Please design a direction plate for the flank of an indoor rail cart. An operator walking beside the cart has to see which way is which.

The plate lies flat on a painted steel wall. Four M4 pan-head screws enter threads already in that wall, on a rectangle of 252 × 52 mm. Taking the middle of that rectangle as datum, up to 300 × 100 mm of wall is free.

There is no load beyond a hand or sleeve brushing past. Oil mist, dust and wiping are normal. Each cart has two plates, making 24 a year. The lettering is applied later and is not part of this job.

The screw pattern nearly sets the size. With 9 mm from each hole's centre to the edge, the plate becomes 270 × 70 mm. An M4 pan head is 8 mm across, so it sits wholly on the plate with 5 mm to spare.

I use 1.5 mm aluminium 5052. It stays flat between four screws, does not rust where paint is scratched, and takes a blue coat as background.

The outline and the 4.5 mm holes are laser cut, which needs no tool for 24 pieces. Sleeves and cleaning cloths will pass over the plate, so the corners have a 2 mm radius and the front edge is broken by 0.3 mm. The back edge lies against the wall and stays as cut.

CAD program (OpenSCAD, mm):

```openscad
// Small sign.

$fn = 96;

SHEET_BREAK = 0.3;
CLEAR_4 = 4.5;  // ISO 273 clearance hole
SMALL_SIGN = [270, 70];
SIGN_T = 1.5;
SIGN_EDGE = 9;
SIGN_R = 2;  // corner radius
eps = 0.01;

module corners(x, y) {
    for (a = [x, -x], b = [y, -y])
        translate([a, b, 0]) children();
}

// Rounded plate with its upper outline chamfered.
module plate(w, h) {
    hull()
        corners(w / 2 - SIGN_R, h / 2 - SIGN_R) {
            cylinder(r = SIGN_R, h = SIGN_T - SHEET_BREAK);
            cylinder(r = SIGN_R - SHEET_BREAK, h = SIGN_T);
        }
}

module make_sign(w, h) {
    difference() {
        plate(w, h);
        corners(w / 2 - SIGN_EDGE, h / 2 - SIGN_EDGE)
            translate([0, 0, -eps])
                cylinder(d = CLEAR_4, h = SIGN_T + 2 * eps);
    }
}

make_sign(SMALL_SIGN[0], SMALL_SIGN[1]);
```
